- The piece supports a compression spring from below and guides the rod that the spring pushes.
- Datum: the piece's underside, z 0, up positive, one common axis; mm.
- It slides in an aluminium bore of 17 and is pushed up by the flat end of an M8 screw, 6.8 across.
- Spring: 16 outside, 12 inside, lower end at z 10.
- Rod: steel, 5.92 thick. Its tip is at z 24 with the knee straight and sinks by 10.7, and by 7 more when the screw is driven fully in. Its head's underside is 35 above the tip.
- An O-ring 13.3 × 2 keeps the piece from rattling in its bore.
- Force: up to 166 N, with a stroke at every step. Greased once, then closed in.
- Needed: 400 a year.

A steel rod slides in this piece at every step, so I turn it from acetal, which runs on steel with little grease and doesn't score the aluminium bore. The load allows it: 166 N on the screw's flat end is about 4.6 MPa.

The base is 16.84 mm across and 10 mm thick, with a 3 mm groove of 13.7 mm diameter. There the O-ring is squeezed by 0.35 mm and takes up the play.

Above it a guide 11 mm across stands inside the spring, 0.5 mm clear all round. Its 6 mm bore starts at z 4 and ends at z 39, so even the straight knee keeps 15 mm of rod in it. At the deepest point the rod's tip is at z 6.3, still 2.3 mm above the bore's floor, and its head stays 2.3 mm above the guide. The screw's flat end would cover a 2.5 mm vent through the floor. The greased rod would then shut air in beneath it, which adds up to about 10 N at the deepest point and drives grease out of the bore. So the floor is closed, and a 2 mm hole runs right across the base and through the bore, centred at z 8.25: above the O-ring, where the air gets away through the gap round the base. It opens on both sides, so the base can't shut it by leaning on the aluminium, and it leaves 0.75 mm of acetal towards the groove and towards the spring. Only near the end of the screw's travel does the rod close the hole, for the last 0.95 mm of its stroke at most; the air left below then adds about 1 N.

The part in FreeCAD (millimetres):

```python
"""Spring seat."""

import FreeCAD as App
import Part
from FreeCAD import Vector

HOUSING_BORE = 17
SEAT_T, SEAT_FLOOR, SEAT_VENT, GUIDE_D, GUIDE_L, SEAT_GROOVE, SEAT_GROOVE_W = 10, 4, 2, 11, 29, 13.7, 3
SEAT_VENT_Z = 8.25  # halfway between the O-ring's groove and the spring, where the screw can't cover the vent
ROD_D = 6


def half_section(points):
    """Half of a round piece's section, (radius, z)."""
    return Part.Face(Part.makePolygon([Vector(r, 0, z) for r, z in points + points[:1]]))


def seat_section():
    r, bore, groove = HOUSING_BORE / 2 - 0.08, ROD_D / 2, SEAT_GROOVE / 2
    low, high = ((SEAT_T + side * SEAT_GROOVE_W) / 2 for side in (-1, 1))
    return [(0, 0), (r - 0.5, 0), (r, 0.5), (r, low), (groove, low), (groove, high), (r, high), (r, SEAT_T), (GUIDE_D / 2, SEAT_T),
            (GUIDE_D / 2, SEAT_T + GUIDE_L - 1), (GUIDE_D / 2 - 1, SEAT_T + GUIDE_L), (bore, SEAT_T + GUIDE_L), (bore, SEAT_FLOOR),
            (0, SEAT_FLOOR)]


seat = half_section(seat_section()).revolve(Vector(0, 0, 0), Vector(0, 0, 1), 360)
vent = Part.makeCylinder(SEAT_VENT / 2, HOUSING_BORE, Vector(-HOUSING_BORE / 2, 0, SEAT_VENT_Z), Vector(1, 0, 0))
seat = seat.cut(vent)

result = seat
Part.show(result)
```
